- Warns people near a field robot before it moves.
- Sits in a hatch at the robot's front: 2 mm sheet with a standard 22.3 mm hole.
- Held from behind by an M22 × 1 locknut, 2.5 mm thick.
- 24 V, 20 mA; the cable leaves to the rear.
- Faces forward in rain and dust, and may be brushed by hands or branches.
- 20 a year, replaced on the farm without special parts.

Twenty a year can't carry a mould, and the hole is the standard one for panel fittings. So this should be a catalogue buzzer of the 22 mm family, moulded in PC-ABS by its maker in large numbers. A farm can then replace it from stock.

The head is 30 mm across and 8 mm high. It covers the 22.3 mm hole with almost 4 mm to spare all round, and stands out too little to catch much. Six 3 mm sound holes on a 14 mm circle open to the front. The model shows them 2 mm deep.

A hard head straight on the sheet wouldn't keep out the rain and dust, and the barrel leaves a gap of 0.15 mm all round in the hole. Many panel buzzers aren't sealed inside either, and a wet one may fall silent. So this one is a type rated IP65 from the front, with a rubber gasket under its head, 1 mm thick, 22 mm inside and 30 mm outside. The model draws the gasket in one with the head, which then stands 9 mm out from the hatch. A spare needs the same rating and gasket.

Behind the gasket a 22 mm barrel runs 16 mm back. With 2 mm of sheet and 2.5 mm of nut, that leaves plenty for different panels. The contact block behind it is 20 mm across, so the nut passes over it, and ends 36 mm behind the hatch's face.

The part in FreeCAD (millimetres):

```python
"""Buzzer."""

import math

import FreeCAD as App
import Part
from FreeCAD import Vector


def sin(angle):
    return math.sin(math.radians(angle))


def cos(angle):
    return math.cos(math.radians(angle))


def circle(pitch_d, count, first=0):
    """Points on a bolt circle."""
    return [(pitch_d / 2 * cos(first + 360 * k / count), pitch_d / 2 * sin(first + 360 * k / count)) for k in range(count)]


DOWN = Vector(0, 0, -1)
STUD_L = 16
HEAD_H, GASKET_T = 8, 1  # a rubber gasket seals the head to the hatch


def pierce(shape, places, diameter, depth=10):
    """Round holes, each from its place down its -z."""
    return shape.cut([Part.makeCylinder(diameter / 2, depth, place, DOWN) for place in places])


def shank(size, length):
    return Part.makeCylinder(size / 2, length, Vector(0, 0, 0), DOWN)


BARREL_L = 36


def barrel():
    """The 22 mm threaded barrel of a panel fitting, with its contact block."""
    return shank(22, STUD_L).fuse(shank(20, BARREL_L)).removeSplitter()


def make_buzzer():
    buzzer = Part.makeCylinder(15, GASKET_T + HEAD_H)  # the gasket is as wide as the head
    buzzer = pierce(buzzer, [Vector(x, y, GASKET_T + HEAD_H) for x, y in circle(14, 6)], 3, 2)
    return buzzer.fuse(barrel()).removeSplitter()


result = make_buzzer()
Part.show(result)
```
